- Dry housing for an ROV gripper's motor and screw drive; it also carries the jaws.
- Datum: the tube's front end; depths run back along the axis, mm.
- Front plug: 31.5 across to depth 8, then 30.4 to 16, with a 2 mm O-ring at 11 to 13.7 in a groove 27.3 across. It has four radial M3 threads at depth 5.
- Behind it: a carrier 30 across to depth 53, then a motor 28 across to 118 and its circuit board and plug.
- Rear cap: seal land 33.1, thread M32 × 1, spigot 13 long.
- Two clamps for a 36 mm tube, centred at depths 44 and 139. A 4 mm dowel stands 1.5 into the underside at 120.
- Load at the jaws' tips, 207 ahead: 88 N across the axis.
- 1.5 MPa outside, sea water. 60 a year.

The clamps set the outside at 36 mm. I saw the piece from drawn 6061 tube, 158 mm long, bore it from each end and anodise it.

The bore steps down with what slides in: 30.5 mm for plug and carrier, 29 for the motor. At the front 8 mm it opens to 31.6, so the O-ring passes the four lock-screw holes without being cut.

The rear end has a seal bore of 33.2 mm and an M32 × 1 thread. Its 1.4 mm wall is the thinnest at a seal: 1.5 × 18 / 1.4 = 19 MPa, which is little for this alloy. At the front clamp the load gives 88 N × 251 mm = 22 N m, or about 10 MPa.

The dowel's seat is 4.1 mm across and 1.8 deep, so it stays blind in the 3.5 mm wall. It fixes the tube's reach and roll; the lock-screw holes are drilled in a jig that locates on it.

CAD program (CadQuery, mm):

```python
"""Gripper tube. z = 0 is its front end and z runs forward, toward the jaws, so depths are negative; the underside faces -Y."""

import math
import cadquery as cq

CLEAR = {2: 2.4, 2.5: 2.9, 3: 3.4, 4: 4.5, 5: 5.5, 6: 6.6}
LAND, SPIGOT, MOUTH = 6, 13, 15.5  # a closure's seal land, male length and female depth
TUBE_D, TUBE_BORE, TUBE_L, TUBE_THREAD = 36, 29, 158, 32
NOSE_LOCK_Z, NOSE_LOCKS = -5, 4  # screws through the tube, which hold the nose and set the jaws' roll
NOSE_BORE, NOSE_MOUTH_D, NOSE_MOUTH_Z = 30.5, 31.6, -8  # the mouth is wider than the O-ring, which passes the lock screws' holes untouched
NOSE_TAIL_Z = -26
CARRIER_L = 27
GEAR_Z = NOSE_TAIL_Z - CARRIER_L
KEY_AT, KEY, KEY_PROUD = -120, (4, 10), 1.5  # a dowel in the floor sets the gripper's reach and roll


def ring(radius, count, start=0):
    return [(radius * math.cos(a), radius * math.sin(a)) for a in (math.radians(start + 360 * k / count) for k in range(count))]


def section(*corners):
    """The half section of a turned piece, from corners (diameter, z) or (diameter, z, chamfer)."""
    points = []
    spots = [cq.Vector(c[0] / 2, c[1]) for c in corners]
    for k, (corner, at) in enumerate(zip(corners, spots)):
        beside = (spots[k - 1], spots[(k + 1) % len(spots)])
        points += [at + (other - at).normalized() * corner[2] for other in beside] if len(corner) > 2 else [at]
    return cq.Workplane("XZ").polyline([(p.x, p.y) for p in points]).close()


def seal_bore(thread):
    return thread + 1.2


def mouth(thread, z, way):
    """A screwed closure's female corners, from its face at z inward: lead-in, seal bore, thread, relief."""
    rows = [(seal_bore(thread) + 0.8, 0), (seal_bore(thread), 1.1), (seal_bore(thread), LAND), (thread, LAND), (thread, SPIGOT), (thread + 0.4, SPIGOT), (thread + 0.4, MOUTH)]
    return [(d, z + way * s) for d, s in rows]


SUNK = {3: 6.72, 4: 8.96}  # ISO 10642 head diameters
NOSE_LOCK_PLACES = [cq.Plane((x, y, NOSE_LOCK_Z), (0, 0, 1), (x, y, 0)) for x, y in ring(TUBE_D / 2, NOSE_LOCKS)]  # on the tube, square to its key

tube = section(
    (TUBE_D, -TUBE_L, 0.3),
    (TUBE_D, 0, 0.3),
    (NOSE_MOUTH_D, 0, 0.3),
    (NOSE_MOUTH_D, NOSE_MOUTH_Z - 0.2),
    (NOSE_BORE, NOSE_MOUTH_Z - 2),
    (NOSE_BORE, GEAR_Z - 1),
    (TUBE_BORE, GEAR_Z - 2),
    (TUBE_BORE, MOUTH - TUBE_L),
    *reversed(mouth(TUBE_THREAD, -TUBE_L, 1)),
).revolve(360, (0, 0, 0), (0, 1, 0))

for place in NOSE_LOCK_PLACES:
    tube = tube.copyWorkplane(cq.Workplane(place)).pushPoints([(0, 0)]).cskHole(CLEAR[3], SUNK[3], 90, depth=4)

tube = (
    tube.copyWorkplane(cq.Workplane("XZ", origin=(0, -TUBE_D / 2, KEY_AT)))
    .pushPoints([(0, 0)])
    .hole(KEY[0] + 0.1, KEY_PROUD + 0.3)
)

result = tube
```
